A drone's cinema camera tilts between two fixed cheeks like this one, 240 a year, and crews reset it in the field with a key. From the pivot (mm), the carrying plate's top lies 35 below, with M3 screws going down into its slots at 25 ahead and 25 behind; a moving cheek lies against the inner face, turns on an M4 screw and carries the thread of an M3 countersunk lock screw at 26 radius, put in from outside and standing straight below the pivot when the camera looks 10° up. The camera's plate passes over at 8 from the pivot, with a strap 1.5 thick under it; the angle must go from 15° down to 35° up in repeatable steps of 10° or less, against 2.6 N·m and 40 N downward on each side.

At 26 mm radius, 2.6 N·m puts 100 N on the lock screw. I don't want to trust friction with that, so its conical head sinks into seats.

Nine 90° seats, 7.5° apart, cover 20° down to 40° up. Their centres are 3.4 mm apart and each is 6.8 mm wide, so they run into each other. The head draws itself into the nearest, except within about 0.3 mm of halfway: there friction can hold it on the two crests beside the slot, 0.7 mm proud of the face. So the crew must rock the camera while tightening, and see that both heads lie flush before flight. A 3.2 mm arc slot joins them, so the screw only needs loosening to change the angle.

The cheek is routed from 5 mm aluminium 7075, because the seats are deep and the same thickness must take the foot screws. Those leave 0.9 mm of metal beside their holes, the thinnest spot.

Two toes, 6 mm high, stand clear of the body so that a key reaches their screws from above. At any angle the crown reaches no more than 6.1 mm toward the camera's plate, and so clears the strap.

CAD program (FreeCAD, mm):

```python
"""Tilt stand. Fixed cheek: the lock screw runs in its slot, and its conical head draws itself into one of nine seats. Its toes are screwed down from above."""

import math
import FreeCAD as App
import Part
from FreeCAD import Vector

CLEAR3 = 3.2
CLEAR4 = 4.2
PLATE, BAY = 3, 20
FOOT_H = 14
FLOOR = FOOT_H + PLATE
CEILING = FLOOR + BAY
DECK = CEILING + PLATE
GEL_LOWER = 5
RAFT_Z = DECK + GEL_LOWER
RAFT_TOP = RAFT_Z + PLATE
PIVOT_Z = 83
TILT, TILT_RANGE, TILT_STEP, INDEX_R = 10, (-20, 40), 7.5, 26
BRACKET_T = 5
STAND_SCREW_Y = 25
STAND_TOE = 6
COUNTERSINK = 6.8


def sin(degrees):
    return math.sin(math.radians(degrees))


def cos(degrees):
    return math.cos(math.radians(degrees))


def plate(edges):
    """The closed profile in the YZ plane, extruded to the bracket's thickness."""
    return Part.Face(Part.Wire(edges)).extrude(Vector(BRACKET_T, 0, 0))


def rounded(corners):
    """A polygon of (x, y, radius) corners."""
    points = [Vector(0, x, y) for x, y, _ in corners]
    bends = []
    for i, (_, _, radius) in enumerate(corners):
        point = points[i]
        if not radius:
            bends.append((point, None, point))
            continue
        back = (points[i - 1] - point).normalize()
        ahead = (points[(i + 1) % len(points)] - point).normalize()
        half_angle = back.getAngle(ahead) / 2
        setback = radius / math.tan(half_angle)
        inward = (back + ahead).normalize()
        middle = point + inward * (radius / math.sin(half_angle) - radius)
        bends.append((point + back * setback, middle, point + ahead * setback))
    edges = []
    for i, (start, middle, end) in enumerate(bends):
        edges.append(Part.LineSegment(bends[i - 1][2], start).toShape())
        if middle is not None:
            edges.append(Part.Arc(start, middle, end).toShape())
    return plate(edges)


def symmetric(half):
    return rounded([*half, *[(-x, y, radius) for x, y, radius in reversed(half)]])


def on_arc(radius, angle):
    """The point at this angle from straight below the pivot."""
    return Vector(0, radius * sin(angle), -radius * cos(angle))


def slot_arc(radius, first, last, width):
    inner, outer, middle = radius - width / 2, radius + width / 2, (first + last) / 2
    first_tip = on_arc(radius, first) - Vector(0, cos(first), sin(first)) * (width / 2)
    last_tip = on_arc(radius, last) + Vector(0, cos(last), sin(last)) * (width / 2)
    return plate([
        Part.Arc(on_arc(outer, first), on_arc(outer, middle), on_arc(outer, last)).toShape(),
        Part.Arc(on_arc(outer, last), last_tip, on_arc(inner, last)).toShape(),
        Part.Arc(on_arc(inner, last), on_arc(inner, middle), on_arc(inner, first)).toShape(),
        Part.Arc(on_arc(inner, first), first_tip, on_arc(outer, first)).toShape(),
    ])


def seat(angle):
    """A conical seat, its seam turned along the slot towards the middle seat."""
    depth = COUNTERSINK / 2
    cone = Part.makeCone(0, COUNTERSINK / 2, depth, Vector(BRACKET_T - depth, 0, 0), Vector(1, 0, 0))
    turn = -90 if angle < 0 else 90
    return cone.rotated(Vector(0, 0, 0), Vector(1, 0, 0), angle + turn).translated(on_arc(INDEX_R, angle))


INDEX_ANGLES = [TILT_RANGE[0] - TILT + k * TILT_STEP for k in range(round((TILT_RANGE[1] - TILT_RANGE[0]) / TILT_STEP) + 1)]

sole, half, heel = RAFT_TOP - PIVOT_Z, STAND_SCREW_Y + 5, STAND_SCREW_Y - 4.5
stand = symmetric([(half, sole, 0), (half, sole + STAND_TOE, 1), (heel, sole + STAND_TOE, 1.6), (heel, sole + 20, 6), (3.4, 5.5, 5)])
stand = stand.cut(symmetric([(10.5, -17, 2), (2, -6.5, 2)]))
stand = stand.cut(Part.makeCylinder(CLEAR4 / 2, BRACKET_T, Vector(0, 0, 0), Vector(1, 0, 0)))
stand = stand.cut(slot_arc(INDEX_R, INDEX_ANGLES[0], INDEX_ANGLES[-1], CLEAR3))
stand = stand.cut([seat(angle) for angle in INDEX_ANGLES])
stand = stand.cut([Part.makeCylinder(CLEAR3 / 2, STAND_TOE, Vector(BRACKET_T / 2, k * STAND_SCREW_Y, sole)) for k in (-1, 1)])

result = stand
Part.show(result)
```
